- Carries a diffraction grating and joins it to the arm that turns it.
- Datum: underside of a 6 mm bench plate, z up.
- Two 626 bearings (6 mm bore, inner ring 10.2 mm across) lie at z = -6 to 0 and -24 to -18, with a spacer between. The shaft must rest on the upper inner ring only.
- The grating's holder has a 6 mm bore. It sits at z = 21, and its bore ends at z = 33.5. A set screw presses at z = 28.
- The arm has a 6 mm bore from z = -35 to -24, with a set screw at z = -31.
- Both screws press from the same side. Arm and grating must keep their angle to each other.
- Above the plate, the shaft passes an 11 mm hole.
- Torque is about 0.1 N m. 1,000 shafts a year.

Any slip between arm and grating is an error in wavelength, so both set screws bear on flats rather than on a round shaft. The flats lie on the same side, 0.5 mm deep and 7 mm long, centred within 0.5 mm of the screws.

A 9 mm shoulder from z = 0 to 21 does two jobs. Its lower face rests on the bearing's inner ring without touching the outer one, and its upper face sets the grating's height. It passes the 11 mm hole with 1 mm all round.

Below the shoulder the shaft is 6 mm, for bearings and arm. Above, it is 5.98 mm, so the holder slides on easily. At 0.1 N m, a 6 mm shaft sees 16 x 100 / (π x 216) = 2.4 MPa, so strength doesn't matter.

It is turned from both ends in free-cutting stainless steel, 67 mm long; the flats are then milled.

The part in FreeCAD (millimetres):

```python
"""Grating shaft."""

import FreeCAD as App
import Part
from FreeCAD import Vector

ARM_T = 8
ARM_HUB = 3
SHAFT_D = 6
BEARING_W = 6
SPACER_L = 12
SHOULDER_D = 9
SHOULDER_Z = 21
FLAT = 2.5
STACK = 2 * BEARING_W + SPACER_L
ARM_Z = -STACK - ARM_HUB - ARM_T

SHAFT_FLATS = [(ARM_Z, ARM_Z + 7), (SHOULDER_Z + 4, SHOULDER_Z + 11)]

r, top = SHAFT_D / 2, SHAFT_FLATS[1][1]
shaft = Part.makeCone(r - 0.3, r, 0.3, Vector(0, 0, ARM_Z)).multiFuse([
    Part.makeCylinder(r, -ARM_Z - 0.3, Vector(0, 0, ARM_Z + 0.3)),
    Part.makeCylinder(SHOULDER_D / 2, SHOULDER_Z),
    Part.makeCylinder(r - 0.01, top - 0.3 - SHOULDER_Z, Vector(0, 0, SHOULDER_Z)),
    Part.makeCone(r - 0.01, r - 0.3, 0.3, Vector(0, 0, top - 0.3)),
])
for z0, z1 in SHAFT_FLATS:
    shaft = shaft.cut(Part.makeBox(2, SHAFT_D, z1 - z0, Vector(FLAT, -SHAFT_D / 2, z0)))

result = shaft
Part.show(result)
```
